- A rail for the seat lift of a mobility robot. Two stand upright on each flat side wall of its column, before the column is closed.
- Datum: the wall's inner face, and z from the floor.
- A ball bearing of 32 mm diameter, 10 mm wide, rolls between the pair; it lies 4 to 14 mm from the wall. Play across the pair: 0.2 mm.
- Bearing centres travel from z 115 to 541, with up to 820 N each.
- Plastic guide pads slide on the edge facing away from the wall, which must stand 13.3 mm from it. They travel from z 132 to 588.
- The column ends at z 587.
- Welding to the wall is possible, and the open wall fits on a milling machine.
- 600 a year.

Welding pulls a long bar out of true by more than the 0.2 mm of play, so the running faces are cut last. I saw bright S355 flat bar, 15.9 by 7.9 mm, to 487 mm, weld it to the open wall, and mill both bars of a pair in one setting.

Milling brings the bar to 13.3 mm from the wall, for the pads, and takes 0.7 mm off the running face. It stops 2.4 mm short of the wall, so the cutter keeps off the root. The flat left is 10.9 mm wide and carries the bearing over about 9 mm of its width.

A bearing presses about 9 mm out from the wall. If only 20 mm of the bar's length carried it, the stress would be 820 × 9 / 173 = 43 MPa at 7.2 mm thickness.

The bar runs from z 100 to the column's top, past both ends of the bearings' travel.

CAD program (CadQuery, mm):

```python
"""Track bar. The wall lies at x = 0 and the bearing rolls on y = 0; z = 0 is the middle of the bar's length, 343.5 above the floor."""

import cadquery as cq

COLUMN_TOP = 587
TRACK_W = 13.3
TRACK_T = 7.2
TRACK_FOOT = 100
TRACK_STOCK, TRACK_ROOT = (15.875, 7.938), 2.4  # the bars are milled on the wall, down to their root

root = TRACK_T - TRACK_STOCK[1]
result = (
    cq.Workplane("XY")
    .polyline([(0, root), (TRACK_ROOT, root), (TRACK_ROOT, 0), (TRACK_W, 0), (TRACK_W, TRACK_T), (0, TRACK_T)])
    .close()
    .extrude((COLUMN_TOP - TRACK_FOOT) / 2, both=True)
)
```
